- One of four legs between a drone's belly and its skids, leaning outward by 15 degrees.
- Distances run down the leg's axis from the belly.
- Top socket: 18.1 mm bore from 10 to 50 mm, with an M3 bolt fore and aft at 36 mm.
- Crossbar joint: 18.3 mm bore, 40 mm long, centred at 87 mm, with an M3 bolt fore and aft. The crossbar ties left and right legs together.
- Skid joint: 18.3 mm bore from 399 to 427 mm, with an M3 bolt from side to side at 411 mm. The skid's own axis is at 441 mm.
- Load: a 24.3 kg aircraft landing at 3 g, 179 N upward on each leg.
- Works on wet paving; 240 a year.

The sockets want a straight round of 18 mm, so I use drawn 6061-T6 tube, sawn to 417 mm and anodised. It runs from the end of the top socket to the seat of the skid joint.

The lean decides the wall. The skid lies 354 mm further down the leg than the crossbar, so the foot is 92 mm further out than that joint. There, 179 N × 92 mm = 16 N m. With a 1.5 mm wall that is 55 MPa, which leaves room for a landing on two legs.

The upper two bolt holes, 3.4 mm, run fore and aft. The leg bends sideways, so they lie on its neutral axis and cost almost no strength. The lowest hole runs from side to side, but it is 16 mm from the end, where the moment is small. A drilling jig sets the quarter turn between them.

The model, in FreeCAD:

```python
"""Leg, drawn lying down: X runs down its axis from the belly, Y from side to side, and Z (UP here) fore and aft."""

import FreeCAD as App
import Part
from FreeCAD import Vector

LEFT = Vector(0, 1, 0)
UP = Vector(0, 0, 1)
CLEAR = {3: 3.4, 4: 4.5, 5: 5.5}
LEG_D = 18
LEG_WALL = 1.5
LEG_TOP, CROSS_DOWN, SKID_DOWN = 10, 87, 441  # along the leg
SOCKET_BOLT = 36
TEE_SEAT = 14
TEE_BOLT = 30


def cross_hole(centre, along, d, across):
    """A hole right through a tube or boss."""
    return Part.makeCylinder(d / 2, across + 2 * d, centre - along * (across / 2 + d), along)


LEG_HOLES = [cross_hole(Vector(SOCKET_BOLT, 0, 0), UP, CLEAR[3], LEG_D),
             cross_hole(Vector(CROSS_DOWN, 0, 0), UP, CLEAR[3], LEG_D),
             cross_hole(Vector(SKID_DOWN - TEE_BOLT, 0, 0), LEFT, CLEAR[3], LEG_D)]
d = LEG_D
wall = LEG_WALL
ends = (LEG_TOP, SKID_DOWN - TEE_SEAT)
holes = LEG_HOLES

start = Vector(ends[0], 0, 0)
axis = Vector(1, 0, 0)
length = ends[1] - ends[0]
piece = Part.makeCylinder(d / 2, length, start, axis)
piece = piece.cut(Part.makeCylinder(d / 2 - wall, length, start, axis))
for h in holes:
    piece = piece.cut(h)

result = piece
Part.show(result)
```
